Each shin support of a standing aid is a plastic trough with two flat wings. A calf strap starts on the right wing, goes round behind the leg and has to fasten on the outside of the left one, at any calf size, with one hand.

The strap is 48 mm wide and carries two pieces of loop tape, each 44 by 85 mm. Take x along the left wing from where its flat part begins, and y up from midway between the support's two mounting screws, which is 40 mm above its mid-height. The flat's edge runs through x 0, y 45; then 46, 38; 52, −22; 22, −62; and 0, −71, with generous rounding at the three outer corners.

Sweat, cleaning agents and daily pulling at the edges are to be expected. Each machine has two supports of the same hand, so we use 1,000 a year.

Calves differ, so the strap's end lands in a different place for each user. The hook area should therefore be as large as the wing allows. The patch follows the wing's outline about 3 mm inside its edge, which gives some 40 cm², a little more than one piece of the strap's loop tape.

The 3 mm margin keeps the hooks off trousers and skin at the rim, and leaves room for small errors in gluing. The outer corners are rounded by 22 to 46 mm, because a sharp corner is where a glued patch starts to peel.

It is hook tape 1.5 mm thick, cut with a steel-rule die. The die costs little and cuts this free outline in one stroke, with a clean edge that doesn't fray. One shape serves both supports.

CAD program (FreeCAD, mm):

```python
"""Hook patch."""

import math
import FreeCAD as App
import Part
from FreeCAD import Vector

PATCH = [(0, 42, 2), (44, 35, 22), (49, -21, 46), (21, -58, 30), (0, -67, 2)]
PATCH_T = 1.5


def outline(corners):
    points, runs = [Vector(x, y, 0) for x, y, r in corners], []
    for k, (p, c) in enumerate(zip(points, corners)):
        a = (points[k - 1] - p).normalize()
        b = (points[(k + 1) % len(points)] - p).normalize()
        half, r = a.getAngle(b) / 2, c[2]
        runs.append((
            p + a * (r / math.tan(half)),
            p + (a + b).normalize() * (r / math.sin(half) - r),
            p + b * (r / math.tan(half)),
        ))
    edges = []
    for before, run in zip([runs[-1], *runs], runs):
        edges.append(Part.LineSegment(before[-1], run[0]).toShape())
        edges.append(Part.Arc(*run).toShape())
    return Part.Face(Part.Wire(edges))


patch = outline(PATCH).extrude(Vector(0, 0, PATCH_T))

result = patch
Part.show(result)
```
